- Each time a small drone lands on its base, a sprung pin must find this part and pass 0.45 A at 5.5 V. About 500 landings a year, in damp air.
- Datum: the rear edge of the drone's plastic floor, at its underside.
- The floor is 0.75 mm thick here. On top it has a recess 4.2 mm wide that runs 5.3 mm forward from the edge.
- A pip stands in the recess, 3.2 mm ahead of the edge: 1.34 mm across, 0.5 mm high, with a ramp toward the edge.
- The pin touches from below, 3.1 mm ahead of the edge, within 1 mm any way.
- A wire, 0.45 mm over its insulation, must be joined on the upper side.
- A battery with rounded edges slides past, 1.1 mm above the underside at its lowest and higher over the pip; the ground is 0.3 mm below the underside.
- Fitted by hand from behind, with no screws or glue. 20,000 a year.

One strip folded round the floor's edge can serve the pin below and the wire above. It has to be springy, conductive and thin, so I stamp it from 0.15 mm phosphor bronze, fold it and gild it against damp.

The lower leg is 6 mm long and 3.6 mm wide, which covers the pin's landing spot with its 1 mm of error. The upper leg is 5 mm long and lies in the recess, clear of the battery.

The fold is 0.8 mm wide inside, so the 0.75 mm floor doesn't spread it, and the legs close to 0.65 mm near their ends, where they grip. Parallel legs 0.7 mm apart fail: the floor's edge spreads them right at the fold, by 0.025 mm each on a mean radius of 0.425 mm, and as the bend gives along its whole length, each splays by 4/π x 0.025 / 0.425 = 0.075 rad. Over 6 mm the lower leg's end drops 0.45 mm, which with its own thickness puts it 0.6 mm below the floor, where the ground is at 0.3 mm. The upper leg's end rises 0.37 mm and uses up the room under the battery. With the wider fold, the clip reaches at most 0.05 + 0.15 = 0.2 mm below the floor.

A square upper end does not start over the edge by hand, so the last 0.6 mm of the upper leg turns up by 0.15 mm as a lead-in. That opens the mouth to 0.65 + 0.15 = 0.8 mm, and once fitted the tip's top stands at 0.75 + 0.15 + 0.15 = 1.05 mm, under the battery. A 1.4 mm hole in the upper leg snaps over the pip: the leg rides up the ramp as the clip is pushed on, and the pip's steep side then holds it. The legs' free corners are rounded by 0.5 mm.

The model, in OpenSCAD, with the clip as it is before fitting:

```openscad
// Charging contact. A spring clip over the floor's rear edge: the long leg is the pad for the base's pin, the short one takes the wire.
// The origin is on that edge at half the floor's thickness, 0.375 mm above its underside; -x points forward and z up

$fn = 96;
eps = 0.01;

FLOOR_T = 1.1;
CONTACT_W = 3.6;
CONTACT_T = 0.15;
// the fold is wider than the floor, and the legs close on it toward their ends
CONTACT_PLAY = 0.05;
CONTACT_GRIP = 0.1;
// the upper leg's tip turns up; it is longer than the corners' rounding
CONTACT_LEAD_IN = 0.6;
CONTACT_RISE = 0.15;
CONTACT_PAD = 6;
CONTACT_TAB = 5;
CONTACT_END = 0.5;
CHANNEL_T = 0.75;
CATCH_AT = 3.2;
CATCH_D = 1.4;
CONTACT_R = (CHANNEL_T + CONTACT_PLAY) / 2;
CONTACT_NIP = (CHANNEL_T - CONTACT_GRIP) / 2;

// One face of the bent strip, from the pad's end round the fold to the tab's tip
function strip_face(t) =
    let (r = CONTACT_R + t, nip = CONTACT_NIP + t)
    concat(
        [[-CONTACT_PAD, -nip]],
        [for (i = [0 : $fn / 2]) let (a = -90 + i * 360 / $fn) r * [cos(a), sin(a)]],
        [[CONTACT_LEAD_IN - CONTACT_TAB, nip], [-CONTACT_TAB, nip + CONTACT_RISE]]
    );

function reversed(points) = [for (i = [len(points) - 1 : -1 : 0]) points[i]];

module strip_profile() {
    polygon(concat(strip_face(CONTACT_T), reversed(strip_face(0))));
}

// A leg seen from above, with its end's corners rounded
module leg_outline(length) {
    hull() {
        for (side = [-1, 1])
            translate([CONTACT_END - length, side * (CONTACT_W / 2 - CONTACT_END)])
                circle(CONTACT_END);
        translate([0, -CONTACT_W / 2])
            square([CONTACT_R + CONTACT_T + 1, CONTACT_W]);
    }
}

difference() {
    intersection() {
        rotate([90, 0, 0])
            linear_extrude(CONTACT_W + 2, center = true)
                strip_profile();
        union() {
            linear_extrude(FLOOR_T)
                leg_outline(CONTACT_TAB);
            translate([0, 0, -FLOOR_T])
                linear_extrude(FLOOR_T + eps)
                    leg_outline(CONTACT_PAD);
        }
    }
    translate([-CATCH_AT, 0, 0])
        cylinder(d = CATCH_D, h = FLOOR_T);
}
```
